- Spacer inside a round camera housing. It passes the force of the screwed-on rear wall forward, and so squeezes the O-ring at the window.
- Datum: the lip that the O-ring lies on; sizes count to the rear, in mm.
- The light board's rear face stands at 12.8, the rear wall's pilot at 38.
- The housing's bore is 42; the light board is 41.8 across.
- The board's rear copper carries 24 V under its varnish, while housing and rear wall are earthed. Its solder joints reach 17.5 from the axis.
- A camera board, 34.1 across its corners, sits inside the spacer.
- The 1.5 mm O-ring must be squeezed by a fifth. The glass in the stack varies in thickness, and so does the light board, 1.6 thick, by up to 0.16.
- Force: up to 400 N, an estimate.
- Ten a year.

The spacer touches live copper on one side and earthed metal on the other, so it has to insulate: a scratch in the varnish would short an aluminium ring. Acetal does, holds its size in damp air and turns well.

It is a plain ring, 25.2 long, which fills the space from 12.8 to 38. Glass and light board vary, and a fifth of 1.5 mm is only 0.3, so each ring is faced to length for its own window and board. A turned ring makes that a moment's work.

The outside is 41.8, like the light board, and slides in the 42 bore. The bore is 38. Its edge thus lies 19 from the axis, 1.5 outside the solder joints, and leaves about 2 mm round the camera board's corners.

The wall of 1.9, less a chamfer of 0.3, gives 199 mm² of end face, so 400 N presses with 2.0 MPa, which acetal carries without creeping much. Small chamfers ease both outer rims.

CAD program (CadQuery, mm):

```python
"""Rear sleeve. It lies along z, which counts to the rear from a point 24 behind the O-ring's lip."""

import cadquery as cq

BOARD = 1.6
CAMERA_JOINT = 16
CAMERA_PILOT = 2
SLEEVE_D = 41.8
SLEEVE_BORE = 38
LED_BOARD_Y = -12.8

PILOT_Y = CAMERA_JOINT - CAMERA_PILOT
start = LED_BOARD_Y + BOARD
end = PILOT_Y

sleeve = (
    cq.Workplane("XY", origin=(0, 0, start))
    .circle(SLEEVE_D / 2)
    .extrude(end - start)
    .faces("<Z or >Z")
    .edges()
    .chamfer(0.3)
    .cut(cq.Workplane("XY", origin=(0, 0, start)).circle(SLEEVE_BORE / 2).extrude(end - start))
)

result = sleeve
```
